Two upright posts of a desktop robot arm are held apart by a stack of wooden layers on a turntable. This job is the uppermost layer, which also has to set the posts square and level with each other.

Datum: the turning axis at the turntable's underside, x forward. The posts are 40 mm wide and 10 mm thick, centred at x = −27, with inner faces 40 mm apart. The layers below end at height 30 and run from x = −66 to −7; their thickness varies a little from batch to batch, and that must not bring the posts out of line. Shafts cross the posts at heights 80 and 150 and must stay parallel to the turntable.

The arm's tail comes down on the layer's rear upper edge, at x = −66 and height 40, with about 8 N. Pupils glue the stack together in class. Quantity: 3,000 a year.

Glue alone would let the posts slide while it sets, so this layer carries the alignment. It is a spruce block, 59 × 40 × 10 mm, sawn from strip. Its front end is flush with the posts, and its rear end puts the edge where the arm's tail lands.

Each long edge has two seats for 4 mm dowels, 10 and 30 mm from the front end and at mid-thickness. Two dowels a side fix a post's height and stop it from turning. All four seats are in this one piece, so the thickness of the lower layers never comes between the two posts.

The seats are 4.1 mm wide and 9 mm deep, with a 0.4 mm lead-in that helps pupils start the dowels. Opposite seats leave 22 mm of solid wood between them. One jig drills all four, which keeps both sides in line.

CAD program (CadQuery, mm):

```python
"""Top spacer. x = 0 is the turning axis; z = 0 is the layer's own underside, at height 30 above the turntable's underside."""

import cadquery as cq

STRIP_W = 40
STRIP_T = 10
DOWEL_SEAT = 4.1
LEAD_IN = 0.4  # at the mouth of each dowel seat
TURNTABLE_HEEL = 66
POST_X = -27
SPACER_L = TURNTABLE_HEEL + POST_X + STRIP_W / 2
DOWEL_IN_STACK = 9
JOINT_DOWEL_X = (-STRIP_W / 4, STRIP_W / 4)
SPACER_SEATS = [(POST_X + x, 0) for x in JOINT_DOWEL_X]


def make_spacer():
    return (
        cq.Workplane("XY")
        .box(SPACER_L, STRIP_W, STRIP_T, centered=(True, True, False))
        .translate((SPACER_L / 2 - TURNTABLE_HEEL, 0, 0))
    )


spacer = make_spacer()
for side in (-1, 1):
    edge = cq.Plane(origin=(0, side * STRIP_W / 2, STRIP_T / 2), xDir=(1, 0, 0), normal=(0, side, 0))
    spacer = (
        spacer.copyWorkplane(cq.Workplane(edge))
        .pushPoints(SPACER_SEATS)
        .cskHole(DOWEL_SEAT, DOWEL_SEAT + 2 * LEAD_IN, 90, depth=DOWEL_IN_STACK)
    )

result = spacer
```
